A jointed dummy hand, ten a year, lets a hand orthosis run on the bench; this is its palm. Origin on the wrist's axis, x to the fingers, y to the back, z to the thumb. The wrist's 24 mm wide nose, rounded to 11 mm, turns here on a 4 by 40 mm pin along z, 30° back and 45° forward. Four knuckle pieces plug in by 10 mm pegs, 5 mm long with a flat. Their shoulders lie 12 mm behind knuckles at (x, z) = (56, 47), (65, 27), (73, 4) and (72, −20), spread 23°, 12°, 13° and 13° toward z and rolled −9°, −11°, −12° and −14° about their own length. The thumb bone, 20 mm thick with a 6 mm tongue, swings 70° about an axis through (12, 0, 35) along (−0.84, −0.47, 0.27), and must stay where it is set. Round the bone sits a splint, whose sheath seat on the palm's side reaches 16.2 mm from the bone's axis. Two plates lie 23 mm apart on palm and back, over 0.5 mm of knit; an 85 mm strap loop limits the width. The wrist lines pull with up to 220 N.

The plates and strap need a hand-shaped body, so the palm is a slab 22 mm thick and 84 mm wide with edges rounded to 9 mm. With the knit it fills the room between the plates.

At the wrist a slot 24.6 mm wide takes the nose, and a cheek at least 7.7 mm thick on each side holds the pin. The 220 N gives only 220 / (2 × 7.7 × 4) = 3.6 MPa there.

Four sockets, 10.3 mm across with a flat, take the pegs. The flat sets each finger's roll, so the glue only has to hold.

The thumb needs friction, not a free joint. Its slot is 5.5 mm wide for the 6 mm tongue, whose faces are sanded to fit, and a 2.9 mm screw along the axis draws the two sides together. Powder printing holds each width only to about 0.2 mm, so in a slot of 6.05 mm the tongue could be 0.35 mm too thick, or 0.45 mm loose. At 5.5 mm even the widest slot, 5.7 mm, is too narrow for the thinnest tongue, 5.8 mm, so there is always something to sand off until it just slides in. The palm is hollowed to a 17 mm radius along the bone's swing, which lets the splint pass over the 0.5 mm of knit.

Slanted slots and sockets in several directions would take many set-ups to mill. PA12 powder printing makes them in one piece.

The model, in FreeCAD:

```python
"""Dummy palm."""

import FreeCAD as App
import Part
from FreeCAD import Vector

LEAD_IN = 0.4
DIGITS = {
    "thumb": ((24.5, -5, 66), 68, 8, 76),
    "index": ((56, 0, 47), 23, 0, -9),
    "middle": ((65, 0, 27), 12, 0, -11),
    "ring": ((73, 0, 4), 13, 0, -12),
    "little": ((72, 0, -20), 13, 0, -14),
}
FINGERS = ("index", "middle", "ring", "little")
FINGER, LITTLE = ((38, 9.5), (25, 8.5), (13, 7.5)), ((32, 8.5), (22, 8.5), (13, 7.5))
LINKS = {"index": FINGER, "middle": FINGER, "ring": FINGER, "little": LITTLE}
METACARPAL_L = 34
ROOT_TILT = 48
OPPOSITION = 70
TONGUE_W = 6
SLOT_FLOOR = 6
STUB_L = 12
PEG_D = 10
PEG_L = 5
ROOT_R, ROOT_W, ROOT_EXCESS, ROOT_SEAT, ROOT_SCREW_D, ROOT_SCREW_L, ROOT_PILOT, ROOT_BOSS_R, ROOT_BOSS_L = 9, 12, 0.5, 5, 2.9, 13, 2.3, 3.5, 9
NOTCH_R, NOTCH_FLOOR, NOTCH_FRONT = 17, 7.5, 37
PALM_T = 22
NOSE_W = 24
CHEEK_Z = 21
WRIST_PIN_D = 4
WRIST_PIN_L = 40
PALM_Z = (-31, 53)
PALM_EDGE = 9
BOSS_L = 7
PALM_OUTLINE = [(0, -CHEEK_Z), (20, -33), (58, -33), (57, 8), (48, 32), (39, 55), (35, 55), (0, CHEEK_Z)]
X, Y, Z = Vector(1, 0, 0), Vector(0, 1, 0), Vector(0, 0, 1)


def knuckle(digit):
    """In the hand's frame: X along the straight digit, -Y the way it bends, Z the joint's axis."""
    at, spread, lift, twist = DIGITS[digit]
    return App.Placement(Vector(*at), App.Rotation(Y, -spread) * App.Rotation(Z, -lift) * App.Rotation(X, twist))


def placed(shape, placement):
    """A copy of the shape, moved into the placement's frame."""
    return shape.transformed(placement.toMatrix())


METACARPAL = knuckle("thumb")  # at the thumb's knuckle, with X along the bone behind it
THUMB_ROOT = METACARPAL * App.Placement(Vector(-METACARPAL_L, 0, 0), App.Rotation(X, -ROOT_TILT))  # -Y the way it swings, Z its axis


def bore(d, depth, lead=LEAD_IN):
    """A hole with its lead-in, down from z = 0."""
    profile = [(0, 0), (d / 2 + lead, 0), (d / 2, -lead), (d / 2, -depth), (0, -depth), (0, 0)]
    face = Part.Face(Part.makePolygon([Vector(x, 0, z) for x, z in profile]))
    return face.revolve(Vector(0, 0, 0), Z, 360)


def peg(play):
    """Round, with a flat that clocks it."""
    length = PEG_L + 4 * play
    back = -STUB_L - length
    stub = Part.makeCylinder(PEG_D / 2 + play, length, Vector(back, 0, 0), X)
    flat = Part.makeBox(length, PEG_D, PEG_D, Vector(back, -PEG_D / 2, PEG_D / 2 - 1 + play))
    return stub.cut(flat)


def thumb_notch():
    """The room in which the thumb's metacarpal swings, behind the hand strap."""
    sweep = []
    for swing in (0, OPPOSITION / 2, OPPOSITION):
        room = Part.makeCylinder(NOTCH_R, METACARPAL_L, Vector(NOTCH_FLOOR, 0, 0), X)
        sweep.append(placed(room, THUMB_ROOT * App.Placement(Vector(), App.Rotation(Z, -swing))))
    notch = sweep[0].fuse(sweep[1:]).removeSplitter()
    return notch.common(Part.makeBox(300, 300, 300, Vector(NOTCH_FRONT - 300, -150, -150)))


def palm_form(front):
    """The palm's outside, with the knuckles' stubs as far as front."""
    length = 2 * max(x for x, _ in PALM_OUTLINE)
    form = Part.makeBox(length, PALM_T, PALM_Z[1] - PALM_Z[0], Vector(0, -PALM_T / 2, PALM_Z[0]))
    form = form.makeFillet(PALM_EDGE, [e for e in form.Edges if abs(e.Length - length) < 1e-6])

    points = [Vector(x, -PALM_T, z) for x, z in PALM_OUTLINE]
    outline = Part.Face(Part.makePolygon(points + points[:1]))
    form = form.common(outline.extrude(Vector(0, 2 * PALM_T, 0)))

    for digit in FINGERS:
        stub = Part.makeCylinder(LINKS[digit][0][1], STUB_L + BOSS_L + front, Vector(front, 0, 0), -X)
        form = form.fuse(placed(stub, knuckle(digit))).removeSplitter()
    form = form.cut(thumb_notch()).removeSplitter()

    root = Part.makeCylinder(ROOT_R, ROOT_W, Vector(0, 0, -ROOT_W / 2))
    boss = Part.makeCylinder(ROOT_BOSS_R, ROOT_BOSS_L, Vector(0, 0, -ROOT_BOSS_L))
    for shape in (root, boss):
        form = form.fuse(placed(shape, THUMB_ROOT)).removeSplitter()
    return form


ROOT_SCREW = THUMB_ROOT * App.Placement(Vector(0, 0, ROOT_SEAT), App.Rotation())

palm = palm_form(-STUB_L)

# the way in for the wrist pin, which the nose closes at the pin's end
pin_access = Part.makeCylinder(WRIST_PIN_D / 2 + 1, PALM_T, Vector(0, 0, 5 - WRIST_PIN_L / 2), -Z)
palm = palm.cut(pin_access)
nose = Part.makeCylinder(PALM_T / 2 - 1, 2 * CHEEK_Z - 2, Vector(0, 0, 1 - CHEEK_Z))
palm = palm.fuse(nose).removeSplitter()

cuts = [placed(peg(0.15), knuckle(digit)) for digit in FINGERS]

# narrower than the bone's tongue, which is sanded to fit
slot_w = TONGUE_W - ROOT_EXCESS
slot = Part.makeBox(2 * ROOT_R, 3 * ROOT_R, slot_w, Vector(-SLOT_FLOOR, -2 * ROOT_R, -slot_w / 2))
cuts.append(placed(slot, THUMB_ROOT))

cuts += [
    placed(Part.makeCylinder(ROOT_SCREW_D + 0.2, ROOT_SCREW_L), ROOT_SCREW),
    placed(Part.makeCylinder(ROOT_SCREW_D / 2 + 0.15, ROOT_SEAT, Vector(0, 0, -ROOT_SEAT)), ROOT_SCREW),
    placed(Part.makeCylinder(ROOT_PILOT / 2, ROOT_SCREW_L + 1, Vector(0, 0, -ROOT_SCREW_L - 1)), ROOT_SCREW),
]

cuts.append(Part.makeBox(PALM_T + 2, 2 * PALM_T, NOSE_W + 0.6, Vector(-PALM_T / 2 - 1, -PALM_T, -(NOSE_W + 0.6) / 2)))

for shape in cuts:
    palm = palm.cut(shape).removeSplitter()

wrist_pin = App.Placement(Vector(0, 0, -WRIST_PIN_L / 2), App.Rotation(X, 180))
palm = palm.cut(placed(bore(WRIST_PIN_D + 0.1, WRIST_PIN_L), wrist_pin))

result = palm
Part.show(result)
```
